Each motor of a 4 kg quadcopter stands at the end of a straight tube. Measure from the tube's inner end.

- Inner socket: 16.1 mm bore, 18 mm deep, with an upright 2.7 mm cross hole 7 mm from its floor.
- Outer socket: 16.1 mm bore, 15 mm deep, with a level 3.2 mm cross hole 8 mm from its floor.
- The two floors are 182 mm apart.
- The motor's axis is 216 mm out and the hinge pivot 9 mm inboard.
- Three 2.2 mm wires run through, past both cross bolts.
- Proof moment: 10 N m at the pivot, from a force at the motor.
- With 0.17 kg at the motor, the first bending frequency must exceed 50 Hz, clear of idling rotors.
- Carbon-fibre laminate cannot be cut here.
- Outdoors; 800 a year.

Frequency decides this part, not strength. A 16 × 14 mm tube has I = 1,331 mm⁴. In aluminium, over the 198 mm from the inner socket's mouth to the motor, it gives 35 N/mm and 72 Hz. Phenolic laminate of the same size would reach only 25 Hz.

The proof force is 10 / 0.225 = 44 N. It puts 53 MPa in the wall at the socket's mouth. At the upright cross hole the figure is 72 MPa nominal, if the socket gives no help. 6061-T6 yields at about 240 MPa, so a 1 mm wall is enough and keeps each tube near 23 g.

Stock tube is sawn to 182 mm. Both cross holes, 7 and 174 mm from the inner end, are drilled in one jig, so that both bolts line up when the motor stands square to the hinge. The ends are deburred for the wires' sake and abraded for the epoxy.

The part in build123d (millimetres):

```python
"""Arm tube."""

from build123d import *

CLOSE = {2.5: 2.7, 3: 3.2}  # ISO 273 fine, where a screw also locates
TUBE_D = 16
TUBE_BORE = 14
SOCKET_FLOOR = 9
SOCKET_BOLT_X = 16
ARM_L, ARM_TUBE_L = 225, 182
MOUNT_BOLT_X = -42
ALONG_Y = (90, 0, 0)

# Both ends are bonded with epoxy, and cure in a jig that holds the motor's seat parallel to the pivot; the cross bolts are a second hold
with BuildPart() as tube:
    with BuildSketch(Plane.YZ):
        Circle(TUBE_D / 2)
        Circle(TUBE_BORE / 2, mode=Mode.SUBTRACT)
    extrude(amount=ARM_TUBE_L)
    with Locations((SOCKET_BOLT_X - SOCKET_FLOOR, 0, 0)):
        Hole(CLOSE[2.5] / 2)
    with Locations((ARM_L + MOUNT_BOLT_X - SOCKET_FLOOR, 0, 0)):
        Cylinder(CLOSE[3] / 2, TUBE_D + 1, rotation=ALONG_Y, mode=Mode.SUBTRACT)

result = tube.part
```
